A pair of these clips holds a 100 mm wafer on the turning platen of a vacuum coater. Seen from the clip's M3 button screw (head Ø5.7), the platen's edge lies 5 mm outward and the wafer's edge 15 mm inward, with the wafer's face about 0.1 mm above the platen's. Each clip should press with about 1.5 N, touch the wafer only near its edge and shade little of it, and keep its force through runs at 500 °C in argon and oxygen; 80 clips are needed a year. The same clips also hold smaller samples up to 1.2 mm thick, whose faces lie up to 1.2 mm above the clip's seat.

A light, lasting force at 500 °C is the main demand, and common spring steel would go slack there. The clip is cut from 0.3 mm strip of nickel alloy 625, cold-rolled by about 20%, which keeps its spring when hot, and bent over a mandrel.

Its foot is 8 x 8 mm with a Ø3.4 hole: wide enough for the screw's head, and 1 mm short of the platen's edge. From the foot the strip rises at 15° to a crest 11 mm from the screw, then falls at 10° to its tip at 21 mm. So it bridges the wafer's edge about 1 mm above it and touches only with the tip, 6 mm inside.

The strip is free from the edge of the screw's head to the tip, over 18.1 mm. A force of 1.5 N bends it by 1.5 x 18.1³ / (3 x 205,000 x 0.018) = 0.8 mm, so the crest is bent further than it sits: by 4.5°, which sets the free tip 0.8 mm lower. The program draws the clip as it sits; made to that shape, it would not press the wafer. The stress at the head's edge is 1.5 x 18.1 / 0.12 = 226 MPa.

A 1.2 mm sample lifts the tip by 1.1 mm more, and the stress to 226 x 1.9 / 0.8 = 537 MPa. Soft strip yields at about 400 MPa and would take a set; cold-rolled by 20%, it yields at about 800 MPa. The bends have a 1.5 mm inner radius, five times the thickness.

The part in OpenSCAD (millimetres):

```openscad
// Sample clip, drawn as it sits on a wafer. It is made with its crest bent 4.5 degrees further: the tip then presses a wafer with 1.5 N, and springs back from samples up to 1.2 thick.

$fn = 96;

CLEAR_3 = 3.4;
WAFER_T = 0.525;
POCKET_H = 0.4;
CLIP_T = 0.3;
CLIP_W = 8;
CLIP_FOOT = 4;
CLIP_CREST = 11;
CLIP_RISE = 15;
CLIP_FALL = 10;
CLIP_BEND = 1.5;  // inner radius
BEND_STEPS = 12;
eps = 0.01;

crest = (CLIP_CREST - CLIP_FOOT) * tan(CLIP_RISE);
proud = WAFER_T - POCKET_H;
reach = CLIP_CREST + (crest - proud) / tan(CLIP_FALL);

// The middle of the clip's strip: heel, toe of its foot, crest, and the tip on the wafer.
clip_line = [for (p = [[CLIP_FOOT, 0], [-CLIP_FOOT, 0], [-CLIP_CREST, crest], [-reach, proud]])
    p + [0, CLIP_T / 2]];

// The way each stretch of the strip heads, from heel to tip.
headings = [180, 180 - CLIP_RISE, 180 + CLIP_FALL];

function along(a) = [cos(a), sin(a)];
function across(a) = [-sin(a), cos(a)];

// The arc round a corner from heading a to heading b, shifted sideways from the middle line.
function bend(corner, a, b, shift) =
    let (
        r = CLIP_BEND + CLIP_T / 2,
        side = sign(b - a),
        centre = corner - r * tan(abs(b - a) / 2) * along(a) + side * r * across(a)
    )
    [for (i = [0 : BEND_STEPS])
        centre + (shift - side * r) * across(a + (b - a) * i / BEND_STEPS)];

// One face of the strip, from heel to tip.
function face(shift) = concat(
    [clip_line[0] + shift * across(headings[0])],
    bend(clip_line[1], headings[0], headings[1], shift),
    bend(clip_line[2], headings[1], headings[2], shift),
    [clip_line[3] + shift * across(headings[2])]
);

function reversed(points) = [for (i = [len(points) - 1 : -1 : 0]) points[i]];

module bore(d, z0, z1) {
    translate([0, 0, z0 - eps])
        cylinder(d = d, h = z1 - z0 + 2 * eps);
}

module clip() {
    difference() {
        rotate([90, 0, 0])
            linear_extrude(height = CLIP_W, center = true)
                polygon(concat(face(-CLIP_T / 2), reversed(face(CLIP_T / 2))));
        bore(CLEAR_3, 0, CLIP_T);
    }
}

clip();
```
